Above the top wafer in an open rack, something must catch drips and take a stray hand. Datum: rack front on the centreline, level with the supporting ledges; x rearward, y left, z up, mm.
- Ledges at z 0 run along both side plates from y ±132 to the groove walls at ±139.5, with 11 mm free above. The part slides in from the rear; the rack ends at x 276.
- M4 threads in the ledges: (24, 136), (258, 136), (65, −136), (258, −136). Screw heads are 5.5 wide.
- Wafer to shield: diameter 200, centre (138, 0).
- A gate wire passes through this level, sweeping a radius of 31.3 about (21, −138).
- A lock bar's tail at x 32–53 has its inner face at y 139.65. The part must keep it from moving inward more than 0.5.
- Push: 30 N, no dent.
- Washed with water and isopropanol. Yearly need: 500.

A flat sheet does all of this, so it is laser-cut with no bends. Stainless 304, 1 mm thick and quarter-hard, needs no coating over the wafer. I estimate 220 MPa under the 30 N push against 515 MPa proof stress; this is still to be tested.

The width is 278.5 mm, 0.25 mm clear of each groove wall. With the sheet centred, that puts the left edge 0.4 mm from the lock bar's tail. Screwed down 0.25 mm to the right, it would leave 0.65 mm, more than the 0.5 mm allowed. So the sheet must be pushed against the left groove wall while its screws are tightened; the gap is then 0.15 mm, close enough to keep the bar in.

The right front corner is cut away to x 55 and y −100, which clears the sweeping wire by at least 2.7 mm. The cut's inner corner is about 130 mm from the wafer's centre, so the wafer stays covered.

The screw slots, 4.5 mm wide, are open to the edges. A closed hole would leave a bridge only 1 mm wide there. The corners at the side edges are rounded 1.5 mm, so they do not catch gloves or the grooves.

The part in FreeCAD (millimetres):

```python
"""Cover."""

import math
import FreeCAD as App
import Part
from FreeCAD import Vector

DEPTH = 276
CLEARANCE = {3: 3.4, 4: 4.5}
COVER_T = 1
COVER_W = 278.5
COVER_INSET = 5
COVER_CUT_Y, COVER_R, COVER_CORNER = 100, 8, 1.5
COVER_SCREW_Y = 136
LEFT_COVER_X = (24, 258)
RIGHT_COVER_X = (65, 258)
COVER_SCREWS = [(x, COVER_SCREW_Y) for x in LEFT_COVER_X] + [(x, -COVER_SCREW_Y) for x in RIGHT_COVER_X]
COVER_SCREW_D = 4
STEP_X = 55


def upright_edges(shape):
    return [e for e in shape.Edges if abs(e.CenterOfMass.z - COVER_T / 2) < 1e-4]


def screw_slot(x, y):
    r = CLEARANCE[COVER_SCREW_D] / 2
    end = y + math.copysign(COVER_W - 2 * COVER_SCREW_Y, y)
    a, b = Vector(x - r, y, 0), Vector(x + r, y, 0)
    c, d = Vector(x + r, end, 0), Vector(x - r, end, 0)
    wire = Part.Wire([
        Part.Arc(a, Vector(x, y - math.copysign(r, y), 0), b).toShape(),
        Part.LineSegment(b, c).toShape(),
        Part.LineSegment(c, d).toShape(),
        Part.LineSegment(d, a).toShape(),
    ])
    return Part.Face(wire).extrude(Vector(0, 0, COVER_T))


def cover_plate():
    """The right front corner is cut away for the gate's swing."""
    front, rear, side = COVER_INSET, DEPTH - COVER_INSET, COVER_W / 2
    points = [(front, side), (front, -COVER_CUT_Y), (STEP_X, -COVER_CUT_Y), (STEP_X, -side), (rear, -side), (rear, side)]
    outline = Part.makePolygon([Vector(x, y, 0) for x, y in points + points[:1]])
    plate = Part.Face(outline).extrude(Vector(0, 0, COVER_T))
    plate = plate.makeFillet(COVER_CORNER, [e for e in upright_edges(plate) if abs(e.CenterOfMass.y) > COVER_CUT_Y + 1])
    plate = plate.makeFillet(COVER_R, [e for e in upright_edges(plate) if abs(e.CenterOfMass.y) < COVER_CUT_Y + 1])
    # The screws' slots are open to the edges
    return plate.cut([screw_slot(x, y) for x, y in COVER_SCREWS])


result = cover_plate()
Part.show(result)
```
